The robot's rear wall has an opening through which the battery is changed. Its hatch also carries the two charging contacts that meet the dock.

Positions are from the robot's centre line and the floor. The wall is 3 mm plastic and nearly upright. The opening is 176 wide, reaches up to 186 and is open at the bottom, where a foam bumper ends at 57. M4 threads wait behind the wall at x = ±96, heights 89 and 179. Keep within 120 of the centre line; the battery's handle is 34 behind the wall's face. Two steel ears of the chassis come closer: at x = ±67 to ±82, heights 97 to 101, they end 4 behind that face.

The contacts are brass, with a 28 mm head outside and an M6 stud, at x = ±40, height 90. They carry 10 A at 29 V, and the dock presses on each with up to 20 N. It is opened at every battery change, and must not go on upside down. 200 a year.

The hatch has to insulate the contacts, and 200 a year don't repay a mould, so it is printed in PA12 and painted.

The plate is 208 × 134 and 3 thick, with its outer edge rounded. It laps the opening by 16 mm at each side and 7 at the top, and ends 2 mm above the bumper. Behind it a rim 6 deep and 3 thick, 174 wide outside, drops into the opening with 1 mm of play on each side. It guides the hatch in and stiffens it; the screws, with 0.25 mm of play all round in their 4.5 mm holes, place it.

A boss 30 across and 6 deep backs each contact, so 9 mm of plastic lies between head and nut. The dock's 20 N, 56 mm in from the screws, makes 1.1 Nm. On the lower half of the plate alone that is 11 MPa.

The screw rows lie 53 above and 37 below the plate's middle, so an upside-down hatch won't meet its threads.

CAD program (CadQuery, mm):

```python
"""Hatch."""

import cadquery as cq

WALL = 3
HATCH_OPENING = 176
HATCH = (208, 134, 10)
HATCH_SCREWS = (96, 45)
HATCH_KEY = 8  # its screws stand so far above its middle, so that it goes on one way only
CONTACT_X, CONTACT_V = 40, -36
CLEAR = {2.5: 2.9, 3: 3.4, 4: 4.5, 5: 5.5, 6: 6.6, 8: 9}


def slab(w, l, r, z0, z1):
    return cq.Workplane("XY", origin=(0, 0, z0)).rect(w, l).extrude(z1 - z0).edges("|Z").fillet(r)


def make_hatch():
    """Rear hatch over the battery, and insulating block of the docking contacts.
    The origin is the middle of the plate's back, on the wall's face and 126 above the floor; y points up and z out of the robot."""
    contacts = [(-CONTACT_X, CONTACT_V), (CONTACT_X, CONTACT_V)]
    plate = slab(*HATCH, 0, WALL).faces(">Z").edges().fillet(1.5)
    rim = slab(HATCH_OPENING - 2, 118, 7, -6, 0).cut(slab(HATCH_OPENING - 8, 112, 4, -6, 0))
    bosses = cq.Workplane("XY").pushPoints(contacts).circle(30 / 2).extrude(-CONTACT_BOSS)
    return (
        plate.union(rim)
        .union(bosses)
        .faces(">Z")
        .workplane(origin=(0, 0, WALL))
        .pushPoints(contacts)
        .hole(CLEAR[6])
        .faces(">Z")
        .workplane(origin=(0, HATCH_KEY, WALL))
        .rarray(2 * HATCH_SCREWS[0], 2 * HATCH_SCREWS[1], 2, 2)
        .hole(CLEAR[4])
    )


CONTACT_BOSS = 6

result = make_hatch()
```
